Fume ducts under a plasma table lift out for service, so they cannot be welded to the cross walls. Each duct end needs a fixed piece on the wall to seat and seal it.

- Duct, inside: 330 mm wide, upright sides, 32° gable with its ridge 401 mm above the floor. It is open at the bottom, where its sides turn outward into feet with a 10 mm radius on the inside face, and is lowered from above.
- The duct's end stops 8 mm from the wall, clear of the wall's welds.
- Wall opening: 310 mm wide, 290 mm high from the floor, on the same middle line. It must stay free.
- Tightness: with three zones shut, their six joints together may leak at most 5% of one open vent of 600 x 120 mm.
- Dross and sparks fall on the joint from above.
- Two per duct, four ducts a table, 40 tables: 320 a year.

The joint must part by a straight lift and still hold back air, so I let the duct lap over a short sleeve of its own shape. The duct's roof then covers the joint like a tile, and the saddle's gable guides it down into place.

The saddle is 329 mm wide outside, which gives 0.5 mm of play on each side. The gap runs about 980 mm round the joint, or 490 mm², and the duct's two foot bends add 43 mm² at the floor. Six joints make about 3,200 mm² against a vent of 72,000 mm², about 4.4%.

That leaves little room: a gap of 0.6 mm all round would already leak 5.3%, and folded sheet alone does not hold 0.1 mm. So each saddle is set to its own duct. With the duct in place and 0.5 mm shims in the lap, the saddle is pressed out against them from inside and tacked to the wall through the 8 mm slot; then the duct is lifted off, marked for its place, and the saddle is welded. The weld pulls the sheet, so the duct then goes back on, and the saddle is dressed out wherever a 0.55 mm feeler enters the lap. At 0.55 mm all round the joints leak 4.9%.

It stands 40 mm off the wall. The duct stops 8 mm short, so 32 mm lap. Only those 8 mm are open to falling dross, and 3 mm sheet is enough there.

Inside, 6.5 mm of wall remain between each upright side and the opening. The weld goes there, where the duct cannot foul it.

Square lower corners would run into the fillet weld between wall and floor and hold the saddle off the wall by the weld's leg, up to 8 mm. So both corners are cut off 8 mm at 45°. The cut ends where the lap begins, and the saddle's own weld closes it.

S235 is laser-cut and folded, the ridge last, and painted with the base. No tooling is needed for 320 a year.

The part in build123d (millimetres):

```python
"""Duct saddle. Welded to a wall from inside; its gable leads the duct down over it."""

import math
from build123d import *

def tan(degrees):
    return math.tan(math.radians(degrees))


def polar(radius, degrees):
    return radius * math.cos(math.radians(degrees)), radius * math.sin(math.radians(degrees))


DUCT_W = 340
DUCT_EAVE = 300
DUCT_RIDGE = 404
DUCT_T = 5
SADDLE_L, SADDLE_T, SADDLE_PLAY = 40, 3, 0.5  # length off the wall, sheet thickness, gap to the duct all round
SADDLE_CUT = 8  # clears the fillet weld between wall and floor
ROOF_SLOPE = math.degrees(math.atan2(DUCT_RIDGE - DUCT_EAVE, (DUCT_W - DUCT_T) / 2))


def both_halves(half):
    """An outline and its mirror image about the second axis."""
    return [*half, *((-u, v) for u, v in reversed(half) if u)]


def folded(path, t, z0, z1, plane=Plane.XY, radius=None):
    """Sheet bent along parallel lines: path runs through the middle of its thickness."""
    with BuildSketch(plane.offset(z0)) as sketch:
        with BuildLine():
            FilletPolyline(*path, radius=(radius or t) + t / 2)
        trace(line_width=t)
    extrude(sketch.sketch, z1 - z0, dir=plane.z_dir)


inset = (DUCT_T + SADDLE_T) / 2 + SADDLE_PLAY
wall = (DUCT_W - DUCT_T) / 2 - inset
gable = [(wall, 0), (wall, DUCT_EAVE - inset * tan(45 - ROOF_SLOPE / 2)), (0, DUCT_RIDGE - inset / polar(1, ROOF_SLOPE)[0])]
with BuildPart() as part:
    folded(both_halves(gable), SADDLE_T, 0, SADDLE_L, Plane.YZ)
    chamfer(part.edges().filter_by(Axis.Y).group_by(Axis.X)[0], SADDLE_CUT)  # the two lower corners at the wall

result = part.part
```
